Each forearm strap of our exerciser passes through two wire loops, one on either side of a metal trough. The tab ties a loop to the trough's wing. Four per machine make 600 a year.

Take the line where the wing's straight part begins as zero, upward. The wing is 2.5 mm aluminium and ends at 14 mm. Two 5 mm rivets go through it at 6.5 mm, 19 mm apart, with round heads on the outside, where the tab lies. The loop is 2 mm wire, 40 mm wide inside, and its two ends meet in the middle of the bar that you hold. It must tip freely over the wing's edge toward the arm.

Worst pull: 130 N, if one strap holds the whole side push of the drive. Bare forearms come near it, and it is wiped with disinfectant.

Soft webbing lets the loop tip and puts no hard edge near the arm. I cut a 38 mm wide strip, 1.5 mm thick, and fold it round the loop's bar so that both layers lie under the rivets. Each layer then carries half the pull, 65 N.

The width nearly fills the 40 mm loop. The loop cannot wander sideways, and the wire's meeting ends stay covered. The fold's centre lies at 19 mm, 5 mm past the wing's edge, so the loop tips without touching metal. Its inside radius of 1.5 mm leaves the 2 mm wire free to turn.

Below the fold the layers close together at 11 mm and run down to -7 mm. That leaves 13.5 mm of webbing below each rivet's centre, so the holes do not tear out. The holes are 5.2 mm, through both layers.

The part in build123d (millimetres):

```python
"""Loop tab. x runs along the wing, y up it from the line where its straight part begins, and z toward the arm from the wing's outer face."""

import math
from build123d import *

RIVET_HOLE = 5.2
RIVET_PITCH = 19
RIVET_UP = 6.5
WEB_W, WEB_T, WEB_GAP = 38, 1.5, 0.1
TAB_TAIL, TAB_SHUT, TAB_EYE, TAB_R = 7, 11, 19, 1.5


def polar(radius, degrees):
    return Vector(radius * math.cos(math.radians(degrees)), radius * math.sin(math.radians(degrees)))


def bearing_of(vector):
    return math.degrees(math.atan2(vector.Y, vector.X))


def around(circles):
    """The middle line of webbing led round circles (x, y, radius), radius positive to the left; both ends have radius 0.
    It is given as start, heading, and steps of (straight, turn, radius)."""
    lengths, headings = [], []
    for a, b in zip(circles, circles[1:]):
        span, step = Vector(*b[:2]) - Vector(*a[:2]), b[2] - a[2]
        lengths.append(math.sqrt(span.length ** 2 - step ** 2))
        headings.append(bearing_of(span) - math.degrees(math.asin(step / span.length)))
    turns = [(b - a) % math.copysign(360, circle[2]) for a, b, circle in zip(headings, headings[1:], circles[1:])] + [0]
    return Vector(*circles[0][:2]), headings[0], [(length, turn, abs(circle[2])) for length, turn, circle in zip(lengths, turns, circles[1:])]


def centre_line(path, aside=0):
    """The edges of such a line, or of one that runs so far to its left."""
    start, heading, steps = path
    here, edges = start + polar(aside, heading + 90), []
    for straight, turn, radius in steps:
        edges.append(Edge.make_line(here, here + polar(straight, heading)))
        here += polar(straight, heading)
        if turn:
            reach = math.copysign(radius, turn) - aside
            arc = [here + polar(reach, heading + 90) - polar(reach, heading + 90 + share * turn) for share in (0, 0.5, 1)]
            edges.append(Edge.make_three_point_arc(*arc))
            here, heading = arc[-1], heading + turn
    return edges


def band(path, thickness):
    """The side view of a strip along such a line."""
    left, right = (centre_line(path, aside) for aside in (thickness / 2, -thickness / 2))
    head, tail = Edge.make_line(left[0] @ 0, right[0] @ 0), Edge.make_line(left[-1] @ 1, right[-1] @ 1)
    return Face(Wire([*left, tail, *reversed(right), head], sequenced=True))


TAB_INNER, TAB_OUTER, TAB_BEND = -WEB_T / 2, -1.5 * WEB_T - WEB_GAP, TAB_R + WEB_T / 2
TAB_BAR = (TAB_EYE, TAB_INNER - TAB_BEND)
TAB_PATH = around([(-TAB_TAIL, TAB_INNER, 0), (*TAB_BAR, -TAB_BEND), (TAB_SHUT, TAB_OUTER - TAB_BEND, TAB_BEND), (-TAB_TAIL, TAB_OUTER, 0)])

with BuildPart() as tab:
    extrude(Plane.YZ * band(TAB_PATH, WEB_T), WEB_W / 2, both=True)
    with Locations((0, RIVET_UP)):
        with GridLocations(RIVET_PITCH, 0, 2, 1):
            Hole(RIVET_HOLE / 2)

result = tab.part
```
